Between a robot's elbow and its wrist, 534 mm from face to face, this link carries the wrist and a 20 kg load, with two concentric drive shafts turning inside it. From the rear face: it sits in a recess of 148 mm with twelve M6 threads on 136 mm and a 6 mm dowel on the same circle. At the front face it meets a 140 mm flange with eight M6 threads on 128 mm and a 6 mm dowel on 96 mm, and centres a seal sleeve whose flange, 70 mm across and 4 mm thick, pushes rearward. Each dowel lies midway between two threads, and both are on the same side of the link. All screws must go in from outside, so that the wrist comes off as a unit. A hard lift bends the rear end with 820 N m; low weight matters, and 300 are made a year.

A round tube suits a link that is bent in every direction as it turns. I sand-cast it in A356, treated to T6, tapering from 120 to 114 mm outside with a 7 mm wall. At the root I = π/64 × (120⁴ − 106⁴) = 4.0 × 10⁶ mm⁴, so 820 N m gives 12 MPa. The wall is therefore set by stiffness and casting, not strength.

Both flanges are 12 mm thick and stand out beyond the tube, so that the screws can be driven from outside. Behind each, a cut makes a flat for the heads, which starts 5.5 mm inside the screw circle.

At the front a 14 mm bulkhead stiffens the end. It has the 70 mm pilot, 4 mm deep, and behind it a 62 mm bore, which leaves a 4 mm shoulder for the sleeve's thrust and lets the shafts through.

CAD program (CadQuery, mm):

```python
"""Forearm."""

import cadquery as cq

FOREARM_LENGTH = 785  # axis 3 to axis 5, along axis 4
FIT, WIDE_FIT = 0.04, 0.16  # come off the made spigots; the second where the seat is too wide for the boring head
LEAD = 0.5  # lead-in of bores, spigots and shaft ends
CLEARANCE = {3: 3.4, 4: 4.5, 5: 5.5, 6: 6.6, 8: 9, 10: 11, 12: 13.5, 16: 18}

ROOT_X = -171
KNUCKLE_NECK = 80  # from axis 5
TUBE_LONG = FOREARM_LENGTH - KNUCKLE_NECK + ROOT_X
TUBE_D, TUBE_WALL, TUBE_STOCK, TUBE_FILLET = (120, 114), 7, 2, 3
ROOT_D, NECK_D, TUBE_FLANGE_THICK = 148, 140, 12
ROOT_CIRCLE, NECK_CIRCLE, HEADS_FLAT = 136, 128, 5.5  # the screws of both flanges go in from outside; the last is from their circle to the end of their flat
NECK_PILOT, BULKHEAD_THICK, NECK_DOWEL = 70, 14, (6, 16, 96)
ROOT_DOWEL = (6, 12)  # diameter, length


def turned(points):
    """A solid turned about Z from (radius, z) points."""
    return cq.Workplane("XZ").polyline(points).close().revolve(360, (0, 0, 0), (0, 1, 0))


def forearm_skin():
    end, root, neck, foot = TUBE_LONG + TUBE_STOCK, ROOT_D / 2 + TUBE_STOCK, NECK_D / 2 + TUBE_STOCK, TUBE_FLANGE_THICK + TUBE_STOCK
    body = turned([
        (0, -TUBE_STOCK), (root, -TUBE_STOCK), (root, foot - 0.3), (TUBE_D[0] / 2, foot + 1),
        (TUBE_D[1] / 2, TUBE_LONG - foot - 1), (neck, TUBE_LONG - foot + 0.3), (neck, end), (0, end),
    ])
    return (
        body.edges("%CIRCLE")
        .filter(lambda e: e.radius() < TUBE_D[0] / 2 + 1)
        .fillet(TUBE_FILLET)
    )


def forearm_room():
    floor = TUBE_LONG - BULKHEAD_THICK
    mouth = cq.Vector(TUBE_D[0] / 2 - TUBE_WALL, 0)
    corner = cq.Vector(TUBE_D[1] / 2 - TUBE_WALL, floor - 1)
    core = cq.Vector(57 / 2, floor)
    below = corner + (mouth - corner).normalized() * 4
    inside = corner + (core - corner).normalized() * 4
    return turned([
        (0, -60), (mouth.x, -60), (mouth.x, 0), (below.x, below.y), (inside.x, inside.y),
        (core.x, floor), (core.x, TUBE_LONG + 60), (0, TUBE_LONG + 60),
    ])


TUBE_BORE = 62  # through the bulkhead
FLAT_HIGH = 4  # of the cut behind each flange

# radius of the flange, radius where its flat ends, height of the flat
root = ((ROOT_D - WIDE_FIT) / 2, ROOT_CIRCLE / 2 - HEADS_FLAT, TUBE_FLANGE_THICK)
neck = (NECK_D / 2, NECK_CIRCLE / 2 - HEADS_FLAT, TUBE_LONG - TUBE_FLANGE_THICK)

machined = turned([
    (0, 0), (root[0] - LEAD, 0), (root[0], LEAD), (root[0], root[2]), (root[1], root[2]), (root[1], root[2] + FLAT_HIGH),
    (NECK_D / 2, TUBE_LONG / 2),
    (neck[1], neck[2] - FLAT_HIGH), (neck[1], neck[2]), (neck[0], neck[2]), (neck[0], TUBE_LONG - LEAD), (neck[0] - LEAD, TUBE_LONG),
    (0, TUBE_LONG),
])

seat, bulkhead_end = TUBE_LONG - 4, TUBE_LONG - 4 - (BULKHEAD_THICK - 3)
tube_seats = turned([
    (0, TUBE_LONG), (NECK_PILOT / 2 + LEAD, TUBE_LONG), (NECK_PILOT / 2, TUBE_LONG - LEAD), (NECK_PILOT / 2, seat),
    (TUBE_BORE / 2, seat), (TUBE_BORE / 2, bulkhead_end), (0, bulkhead_end),
])

tube = forearm_skin().cut(forearm_room()).intersect(machined).cut(tube_seats)

# screws and dowel of the root flange
root_face = cq.Workplane("XY")
tube = (
    tube.copyWorkplane(root_face)
    .polarArray(ROOT_CIRCLE / 2, 15, 360, 12)
    .circle(CLEARANCE[6] / 2)
    .cutBlind(TUBE_FLANGE_THICK)
    .copyWorkplane(root_face)
    .pushPoints([(ROOT_CIRCLE / 2, 0)])
    .circle((ROOT_DOWEL[0] + FIT / 2) / 2)
    .cutBlind(ROOT_DOWEL[1] / 2 + 1)
)

# screws and dowel of the neck flange
neck_face = cq.Workplane("XY", origin=(0, 0, TUBE_LONG))
tube = (
    tube.copyWorkplane(neck_face)
    .polarArray(NECK_CIRCLE / 2, 22.5, 360, 8)
    .circle(CLEARANCE[6] / 2)
    .cutBlind(-TUBE_FLANGE_THICK)
    .copyWorkplane(neck_face)
    .pushPoints([(NECK_DOWEL[2] / 2, 0)])
    .circle((NECK_DOWEL[0] + FIT / 2) / 2)
    .cutBlind(-(NECK_DOWEL[1] / 2 + 1))
)

result = tube
```
